Design the swinging arm that carries a small robot's left drive wheel, its motor and an open-sided gearbox, which a separate cover closes. From the motor's axis at its mounting face, x runs along the gears, y up and z outward, in mm. The 24.4 mm motor sits on the inner side, with a 6.4 boss and M2.5 screws at y = ±8.5. Gears turn on 2 mm pins at x = 9.5, 24.5 and 42.9, and the wheel's 4 mm shaft in an 8 x 3 bush at 62.5; they fill z = 2.65 to 12.9, with tips up to 15 mm from their axes. The arm pivots on a 4 mm pin at (5.2, -20.8), between cheeks at z = -21.2 and 18. A 7 mm spring pulls at z = 9 with 13 N on a headed 4 x 16 pin at (-4.5, 22.7), where the arm must also reach a lift switch at z = -11. The wheel, centred at z = -10.5, takes 110 N, which press the arm up against a stop at (62.5, 17.4), z = 2 to 19.5; its hub has a 22.6 bore from z = -1.5 inward. Hair and grit are everywhere. 150,000 a year.

The gearbox itself is the arm: an ABS tray with a 2.5 mm floor and walls of about 1.8, closed at z = 13.5 by the cover. A separate lever would add a piece and a joint between motor and pivot.

The wheel's load lies 10.5 mm inboard of the motor's face, so the pivot tube runs from z = -20.9 to 17.6 and has the wheel's plane between its ends. That keeps the wheel upright without relying on a tight fit. The hole is 4.1 mm for the 4 mm pin; so long a cored hole is drilled straight in a jig.

A web ties the tube to the tray, and an ear above the motor takes the spring's pin. From the ear a tapered finger reaches in to z = -17 to work the lift switch.

Round the output shaft stands a lip 21 mm across and 5 high. It enters the hub's bore by 3.5 mm with 0.8 of radial gap, which makes hair's way to the bush longer.

The model, in CadQuery:

```python
"""Left arm."""

import math
import cadquery as cq

DRAFT = 0.6  # of most moulded walls
CORNER = 1
SIDES = (1, -1)  # left, right
SMALL_PILOT = 1.7
SMALL_BOSS = 5.2
TIGHT = 0.06  # steel pins and shafts in plastics
STEM_D = 4
STEM_L = 16
CASE_FLOOR = 2.5
CASE_RIM = 13.5
CASE_WALL = 1.8
LAYER_A = (3, 7.5)
PIN_D = 2
SHAFT_D = 4
BUSH_D = 8
BUSH_L = 3
BUSH_PROUD = 1.5
STAGE_1, STAGE_2, STAGE_3, STAGE_4 = (0.5, 10, 28), (0.6, 13, 37), (0.8, 12, 34), (0.8, 13, 36)  # module, teeth of pinion and wheel
MOTOR_SEAT = 1.3
MOTOR_370 = dict(boss=6.4, screws=8.5, thread=2.5)


def centres(stage):
    return stage[0] * (stage[1] + stage[2]) / 2


def polar(r, angle, about=(0, 0)):
    return about[0] + r * math.cos(math.radians(angle)), about[1] + r * math.sin(math.radians(angle))


WHEEL_D = 70
WHEEL_TRAIN = (STAGE_1, STAGE_2, STAGE_3, STAGE_4)
WHEEL_AXES = [(sum(map(centres, WHEEL_TRAIN[:k])), 0) for k in range(5)]
ARM_SLOPE = 10
ARM_L = WHEEL_AXES[-1][0]
WHEEL_MOTOR = polar(ARM_L, 180 - ARM_SLOPE, (0, WHEEL_D / 2))  # y, z
PIVOT, EAR, EAR_R, PIVOT_HOLE = (-60, 24.5), (-62, 69), 4, 4.1  # y, z
ARM_LUGS = [(4, 15.9), (33, -18.1), (80, 8)]
HOOK_SEAT = (5.3, 12.7)
PIVOT_ENDS = (-20.9, 17.6)


def discs(places, d, z0, z1, draft=0):
    """Round pads or holes from z0 to z1, narrowing on the way by the draft."""
    return cq.Workplane("XY", origin=(0, 0, z0)).pushPoints(places).circle(d / 2).extrude(z1 - z0, taper=draft)


def hull(*circles):
    """The belt line round circles (centre, radius) that are listed anticlockwise."""
    ways = [
        math.degrees(math.atan2(b[1] - a[1], b[0] - a[0]) - math.acos((r - s) / math.dist(a, b)))
        for (a, r), (b, s) in zip(circles, circles[1:] + circles[:1])
    ]
    belt = cq.Workplane("XY")
    for k, ((at, r), come, go) in enumerate(zip(circles, ways[-1:] + ways, ways)):
        start = polar(r, come, at)
        belt = belt.lineTo(*start) if k else belt.moveTo(*start)
        belt = belt.threePointArc(polar(r, come + (go - come) % 360 / 2, at), polar(r, go, at))
    return belt.close()


def on_arm(point):
    """A place in the robot, given as y rearward from the wheel's axle and z up from the floor, in the left arm's frame."""
    y, z = point[0] - WHEEL_MOTOR[0], point[1] - WHEEL_MOTOR[1]
    return polar(math.hypot(y, z), math.degrees(math.atan2(z, y)) + ARM_SLOPE)


def arm_plan(inset=0):
    return hull(
        (WHEEL_AXES[0], 13.6 - inset),
        (WHEEL_AXES[3], 16.7 - inset),
        (WHEEL_AXES[4], 17.4 - inset),
        (WHEEL_AXES[3], 16.7 - inset),
    )


pivot, ear = on_arm(PIVOT), on_arm(EAR)
axle = WHEEL_AXES[-1]
pins = WHEEL_AXES[1:-1]
screws = [(0, s * MOTOR_370["screws"]) for s in SIDES]

# webs to the pivot and the ear, outer shape of the gear case
arm = (
    hull((pivot, 4.3), ((6, -6), 8)).extrude(CASE_FLOOR)
    .union(hull(((-3, 8), 6.5), (ear, EAR_R)).extrude(CASE_FLOOR))
    .union(hull((pivot, 1.2), ((4, -12.9), 1.2)).extrude(CASE_RIM - 1, taper=DRAFT))
    .union(arm_plan().extrude(CASE_RIM, taper=DRAFT))
    .union(discs(ARM_LUGS, SMALL_BOSS + 0.4, 0, CASE_RIM, DRAFT))
)

# inside of the gear case
cavity = (
    arm_plan(CASE_WALL)
    .extrude(CASE_FLOOR - CASE_RIM, taper=DRAFT)
    .faces("<Z").edges().fillet(CORNER)
    .translate((0, 0, CASE_RIM))
)
arm = (
    arm.cut(cavity)
    .union(discs(pins, 5, CASE_FLOOR, LAYER_A[0] - 0.15))
    .union(discs([axle], BUSH_D + 4, 0, -BUSH_PROUD))
    .cut(discs(pins, PIN_D - 0.03, 1, LAYER_A[0]))
    .cut(discs([axle], BUSH_D - TIGHT, CASE_FLOOR - BUSH_L, CASE_FLOOR))
    .cut(discs([axle], SHAFT_D + 1, -BUSH_PROUD, CASE_FLOOR))  # the bush lies between this lip and the gear
    .cut(discs(WHEEL_AXES[:1], MOTOR_370["boss"] + 0.1, 0, CASE_FLOOR))
    .cut(discs(screws, MOTOR_370["thread"] + 0.3, 0, CASE_FLOOR))
    .cut(discs(screws, 5.4, MOTOR_SEAT, CASE_FLOOR + CORNER))
    .cut(discs(ARM_LUGS, SMALL_PILOT + 0.05, CASE_RIM, 2, DRAFT))  # cored holes for screws that form their own thread
)

# pivot and ear
for end in PIVOT_ENDS:
    arm = arm.union(discs([pivot], 8.4, 0, end, DRAFT))
arm = (
    arm.union(discs([ear], 2 * EAR_R - 0.2, CASE_FLOOR, HOOK_SEAT[0], 1))
    .union(discs([ear], 2 * EAR_R - 0.2, 0, -3, 1))
    .union(discs([ear], 6, -3, -4.6, 20))
    .union(discs([ear], 4.2, -4.6, -17, DRAFT))  # finger for the lift switch
    .cut(discs([ear], STEM_D - TIGHT, HOOK_SEAT[1] - STEM_L, 0))
    .cut(discs([ear], STEM_D - TIGHT, 0, HOOK_SEAT[0], -DRAFT))
)

dust_lip = discs([axle], 21, 0, -5, DRAFT).cut(discs([axle], 18, 0, -5, -DRAFT))
arm = arm.union(dust_lip).cut(discs([pivot], PIVOT_HOLE, -30, 30))

result = arm
```
